- Keeps the front end of a sliding battery pack from lifting in a mobile robot. The pack must slide in and out beneath it without the strap coming off.
- Datum: the tray's upper face, on the pack's centreline.
- The pack is 152 mm wide and 80 mm high, with edges rounded 4 mm. It rests on the tray.
- A soft pad, 60 mm long and 3 mm thick, goes between strap and pack and should be squeezed to about 2.1 mm.
- Fixing: two M5 screws, 90 mm either side of the centreline.
- Load: jolts that lift the 5.4 kg pack with its own weight. Its rear is screwed down and takes at least half, which leaves 27 N upward here at most.
- 1,500 a year.

Since the pack slides through, the strap has to be a fixed bridge of the right height. I fold it from 1.5 mm steel, 18 mm wide, with four bends and a foot at each side. A cut and folded strip needs no special tool, and zinc plating protects it.

The inside height is 82.1 mm: the 80 mm pack plus the squeezed pad, so the pad presses as soon as the pack is home. Inside, the legs stand 154 mm apart, which leaves 1 mm either side to guide the pack.

For strength I treat the top as a simple beam over that span. With 27 N spread over the 60 mm pad, the moment is 0.84 N m; on a section of 18 x 1.5 mm that gives about 125 MPa, against a yield of 235. A much harder drop would bend it.

The 5.5 mm holes lie 11.5 mm outside the legs, clear of the bends.

The part in CadQuery (millimetres):

```python
"""Battery strap. The pack slides in under its foam pad."""

import cadquery as cq

STRAP_FOOT = (64, 90)
SQUEEZED = 0.7
BATTERY_W = 152
BATTERY_H = 80
STRAP_T = 1.5
PAD_T = 3

STRAP_H = BATTERY_H + SQUEEZED * PAD_T

y = STRAP_FOOT[1]
foot = y + 9
inner = BATTERY_W / 2 + 1
outer = inner + STRAP_T
top = STRAP_H + STRAP_T

# The section of a hat bracket
part = (
    cq.Workplane("YZ")
    .polyline([
        (-foot, 0), (-inner, 0), (-inner, STRAP_H), (inner, STRAP_H), (inner, 0), (foot, 0),
        (foot, STRAP_T), (outer, STRAP_T), (outer, top), (-outer, top), (-outer, STRAP_T), (-foot, STRAP_T),
    ])
    .close()
    .extrude(9, both=True)
)

# Each bend has an inside radius of one thickness
part = (
    part.edges("|X")
    .filter(lambda e: abs(e.Center().y) < outer + 1 and STRAP_T / 2 < e.Center().z < top - STRAP_T / 2)
    .fillet(STRAP_T)
)
part = (
    part.edges("|X and (<Z or >Z)")
    .filter(lambda e: abs(e.Center().y) < outer + 1)
    .fillet(2 * STRAP_T)
)

holes = cq.Workplane("XY").pushPoints([(0, y), (0, -y)]).circle(2.75).extrude(5, both=True)

result = part.cut(holes)
```
